- Upper bridge of a two-bladed folding propeller: it steadies the tops of the two posts on which the blades turn.
- Datum: the rotor's axis, level with the posts' upper shoulders; z up.
- Posts at x ±35. Above the shoulder each has a spigot of 7.97 mm, 2.5 mm high with a 0.4 mm chamfer, and an M5 thread down its middle.
- M5 cap screws, heads 8.5 mm across, 10 mm long.
- Under the plate, round each post, a rubber ring 20 mm across is to be squeezed by it.
- Each blade pulls its post outward with 3.1 kN at 4,000 rpm, 10.4 mm below the datum. The post's other end is held 18.4 mm below.
- It spins, so it must be balanced and light. Outdoors, in spray. 1,800 a year.

By levers, the plate takes 8 / 18.4 of each blade's pull, or 1.35 kN. The two pulls oppose each other, so the plate is a tie bar between the posts.

The tightest place is the spigot: 1,350 / (8 × 2.1) = 80 MPa of bearing pressure, which 6061-T6 bears well. I mill the plate and ream its seats to 8.02 mm, so that each post has only 0.05 mm of slack in it.

Its ends are 26 mm wide, to cover the rubber rings. Between them it narrows to 19 mm, where width would only add mass. It is 4 mm thick, with a rib 13 mm wide and 2 mm high along the top. The waist then has 102 mm² and a mean tension of 13 MPa.

The rib runs over both posts. It gives the screw heads a seat and leaves 2.3 mm of metal between head and spigot seat. The shape is the same on both sides of the axis, which keeps it balanced.

The model, in build123d:

```python
"""Hub plate."""

from functools import cache
from build123d import *

UP = (0, 0, 1)
DOWN = (0, 0, -1)
SIDES = (1, -1)
CLEAR = {3: 3.4, 4: 4.5, 5: 5.5, 10: 10.5}
BLADE_PIVOT = 35
HUB_W = 26
HUB_PLATE_T, HUB_RIB = 4, (13, 2)
POST_SPIGOT = (8, 2.5)


def outline(points, plane=Plane.XY):
    """A sketch through corners (x, y) or (x, y, radius)."""
    if sum(a[0] * b[1] - b[0] * a[1] for a, b in zip(points, [*points[1:], points[0]])) < 0:
        points = points[::-1]
    with BuildSketch(plane) as sketch:
        Polygon(*[p[:2] for p in points], align=None)
        for x, y, *radius in points:
            if radius and radius[0] > 0:
                fillet(sketch.vertices().sort_by_distance((x, y, 0))[0], radius[0])
    return sketch.sketch


def hole(at, along, d, depth, **more):
    return {"at": list(at), "along": list(along), "d": d, "depth": depth, **more}


def drill(holes):
    """Drilled holes with their points; a thread stands at its major diameter."""
    tools = []
    for h in holes:
        r, start = h["d"] / 2, Plane(h["at"], z_dir=h["along"])
        tools.append(Solid.make_cylinder(h.get("ream", h["d"]) / 2, h["depth"], start))
        if h.get("angle") != 180:
            tools.append(Solid.make_cone(r, 0, 0.6 * r, start.offset(h["depth"])))
        if "tap" in h:
            tools.append(Solid.make_cylinder(h["tap"] / 2, h["tap_depth"], start))
        if "countersink" in h:
            tools.append(Solid.make_cone(h["countersink"] / 2, 0, h["countersink"] / 2, start))
    add(tools, mode=Mode.SUBTRACT)


PIVOTS = [(end * BLADE_PIVOT, 0) for end in SIDES]
HUB_PLATE_SEATS = [hole((x, y, 0), UP, POST_SPIGOT[0] - 0.1, POST_SPIGOT[1] + 1.2, angle=180, ream=POST_SPIGOT[0] + 0.02) for x, y in PIVOTS]
HUB_PLATE_HOLES = [hole((x, y, HUB_PLATE_T + HUB_RIB[1]), DOWN, CLEAR[5], HUB_PLATE_T + HUB_RIB[1] + 1) for x, y in PIVOTS]


@cache
def hub_plate_plan():
    with BuildSketch() as plan:
        SlotCenterToCenter(2 * BLADE_PIVOT, HUB_W)
        for side in SIDES:
            add(outline([(-26, side * 15), (-16, side * 9.5, 12), (16, side * 9.5, 12), (26, side * 15)]), mode=Mode.SUBTRACT)
    return plan.sketch


@cache
def hub_rib_plan():
    with BuildSketch() as plan:
        SlotCenterToCenter(2 * BLADE_PIVOT, HUB_RIB[0])
    return plan.sketch


@cache
def make_hub_plate():
    with BuildPart() as plate:
        extrude(hub_plate_plan(), HUB_PLATE_T)
        extrude(hub_rib_plan(), HUB_PLATE_T + HUB_RIB[1])
        drill(HUB_PLATE_HOLES + HUB_PLATE_SEATS)
    return plate.part


result = make_hub_plate()
```
